- Purpose: eight of these hold the roof plate of a small aircraft above its deck.
- The facing plate surfaces are 27 mm apart.
- An M3 x 8 screw enters each end on the axis: through a 3 mm deck below and a 2 mm roof above. Both have 3.2 mm holes.
- A 1.1 kg battery lies on the roof. In the hardest climb it presses down with 92 N, which as few as two posts may have to carry.
- Space is tight: wires and boards pass close by, so stay within 7 mm across.
- The roof comes off often for repairs.
- 40,000 a year.

Length is set by the gap, so the choices are diameter and thread. The screws put 5 mm into the lower end and 6 mm into the upper one. Threads 7 mm deep take both, with drilled holes 9.5 mm deep to give the tap room. That leaves 8 mm solid in the middle.

At 5.5 mm across, the wall round the M3 thread is 1.25 mm. The least area is where the chamfered end meets a plate, a ring from 3.2 to 4.9 mm across. It has 10.8 mm², so 46 N on one post gives 4.3 MPa; the diameter follows from the thread, not from the load.

It is turned from 7075-T6 bar, which holds a thread better under repeated use than soft aluminium. Both ends are faced square and chamfered 0.3 mm round the outside, so that no burr there keeps the plates from seating. The tap raises a burr at the mouths of the threads too, and on a sharp mouth it could hold a plate off. Both are therefore countersunk to 3.2 mm across, 0.2 mm wider than the thread and as wide as the holes in the plates, so the ring that bears the load loses nothing.

CAD program (CadQuery, mm):

```python
"""Post. Knurled except for a plain band of 3 mm at each end; the knurl is not drawn"""

import cadquery as cq

POST_D, POST_H = 5.5, 27
POST_TAP = 7
POST_DRILL = 9.5
LEAD_IN = 0.3
MOUTH_D = 3.2  # countersink of the threads, as wide as the plates' holes

post = cq.Workplane("XY").circle(POST_D / 2).extrude(POST_H).edges("%CIRCLE").chamfer(LEAD_IN)
for end in (">Z", "<Z"):
    post = (
        post.faces(end).workplane()
        .cskHole(3, MOUTH_D, 90, depth=POST_TAP)  # M3
        .faces(end).workplane()
        .hole(2.5, POST_DRILL)
    )

result = post
```
